In an artificial leg's rotator, this part locks a turntable to its body against 50 N m, and frees it when the wearer presses a button. The body has a radial slot 8 mm wide, 23.5 mm long and 4.9 mm deep below the turntable, with corners of 2.2 mm radius, its outer end 18.3 mm from the turning axis. Above it, the turntable's rim lies between radii of 13.3 and 18.5 mm and has an 8 mm notch, 4.3 mm high; inside the rim it is hollow to the same height. A fixed ring covers the notch's outer part, 3.75 mm above the turntable's underside. The button pulls and pushes along the slot through an M3 thread, 2.5 mm below the turntable's underside, with 5.5 mm of travel inward. Play at the lock is felt at every step. Yearly need: 200.

To free the turntable, whatever fills the notch must move inside the 13.3 mm hollow within 5.5 mm. So the part is a flat slide, 18 mm long, with an 8 mm long nose that stands 3.5 mm into the notch, 0.25 mm short of the ring. Pushed in, the nose's end is at 12.8 mm. Square corners would reach 13.4 mm and foul the rim; corners of 2.2 mm radius stay within 13.0 mm.

On the flank, 4 mm off the slot's centre line, rim and nose meet from 12.7 to 16.1 mm out. At 50 N m it carries 50/0.0144 = 3.5 kN on about 3.4 × 3.5 mm, or 290 MPa. That calls for steel: 420 stainless, milled to shape and toughened to 34 HRC. The flanks are then ground to 7.96 mm, which leaves 0.04 mm in slot and notch. The long base guides the slide and spreads the load in the softer body. An M3 hole in the outer end takes the button.

The model, in FreeCAD:

```python
"""Lock pin, in its locked place: x runs outward along the slot from the turning axis, and the turntable's underside lies at z = 17.3."""

import FreeCAD as App
import Part
from FreeCAD import Vector

NX = Vector(-1, 0, 0)
DRILL_POINT = 0.18  # of the diameter, at 140 degrees

ROTATOR_FLOOR = 17.3
RING_UNDER = 21.05
LOCK_END, LOCK_LENGTH, LOCK_NOSE, LOCK_WIDTH, LOCK_R, LOCK_PLAY = 18.3, 18, 8, 8, 2.2, 0.04
LOCK_FLOOR = 12.4
BUTTON_Z = 14.8


def drill(at, along, d, depth, tap, tap_depth):
    """The solid to cut away for a tapped hole with a drill point."""
    hole = Part.makeCylinder(d / 2, depth, at, along)
    point = Part.makeCone(d / 2, 0, DRILL_POINT * d, at + along * depth, along)
    thread = Part.makeCylinder(tap / 2, tap_depth, at, along)
    return hole.multiFuse([point, thread])


def lock_outline(length, width, z0, z1):
    block = Part.makeBox(length, width, z1 - z0, Vector(LOCK_END - length, -width / 2, z0))
    upright = [e for e in block.Edges if abs(e.Vertexes[0].Z - e.Vertexes[1].Z) > 0.1]
    return block.makeFillet(LOCK_R, upright)


width = LOCK_WIDTH - LOCK_PLAY

body = lock_outline(LOCK_LENGTH, width, LOCK_FLOOR + 0.05, ROTATOR_FLOOR - 0.3)
nose = lock_outline(LOCK_NOSE, width, ROTATOR_FLOOR - 0.3, RING_UNDER - 0.25)
piece = body.fuse(nose).removeSplitter()
piece = piece.cut(drill(Vector(LOCK_END, 0, BUTTON_Z), NX, 2.5, 8.5, 3, 7))

result = piece.removeSplitter()
Part.show(result)
```
